The inlet of a mass spectrometer is shut by a quarter turn, so that its cones can be cleaned while the vacuum stays on. This is the turning member of that valve.

Depths are from the front face of the stainless inlet block.

- The block's bore is 7 mm across and 27 mm deep. A 3.2 mm gas passage crosses it at 18 mm.
- On one side of the passage a PTFE seat with a 3 mm bore presses on the member when shut, pushed by air at 0.1 N/mm².
- Two O-rings, 4.5 × 1.5 mm, seal toward the room.
- A 4 mm cover with a 5.2 mm hole lies on the face and must keep the member in.
- Beyond it sits a lever 6 mm thick, with a 5 mm bore and a 2 mm cross pin 7.5 mm above the face. The hand applies up to 5 N at 18 mm.
- 120 °C; water, methanol, acetonitrile.
- Quantity: 150 a year.

The stem turns dry in a stainless bore at 120 °C. PEEK doesn't gall there, resists the solvents and can be turned to size.

It is 6.96 mm across in the 7 mm bore. PEEK grows more than steel, by about 7 × 100 K × 34 × 10⁻⁶ = 0.02 mm, so the 0.04 mm clearance still leaves it free when hot.

A 3.2 mm cross hole continues the gas passage when open. Turned by 90°, the stem offers its solid side, with about 2 mm of unbroken surface beside the seat's bore.

Two grooves, 4.6 mm in diameter and 2 mm wide, leave 1.2 mm for the 1.5 mm cords, a squeeze of 20%. Both lie between the passage and the room.

The front end steps down to 4.96 mm, and the cover traps the shoulder. This neck runs through the lever and is drilled 2 mm for its pin. There 5 N × 18 mm = 90 N mm gives about 6 MPa in shear, against some 50 MPa for PEEK.

CAD program (CadQuery, mm):

```python
"""Valve stem."""

import cadquery as cq

CONE_Y = -42
BLOCK_Y = (-60, -18)
STEM_D = 6.96
STEM_SEALS = (-9, -5)

# z = 0 at the ion block's face
stem = (
    cq.Workplane("XY", origin=(0, 0, -26.5))
    .circle(STEM_D / 2)
    .extrude(26.4)
    .faces(">Z")
    .workplane()
    .circle(4.96 / 2)
    .extrude(10.6)
)

for z in STEM_SEALS:
    groove = cq.Workplane("XY", origin=(0, 0, z - 1)).circle(4).circle(2.3).extrude(2)
    stem = stem.cut(groove)

cross_hole = (
    cq.Workplane("YZ", origin=(0, 0, BLOCK_Y[0] - CONE_Y))
    .circle(3.2 / 2)
    .extrude(4, both=True)
)
pin_hole = cq.Workplane("XZ", origin=(0, 0, 7.5)).circle(2 / 2).extrude(3, both=True)

result = stem.cut(cross_hole).cut(pin_hole)
```
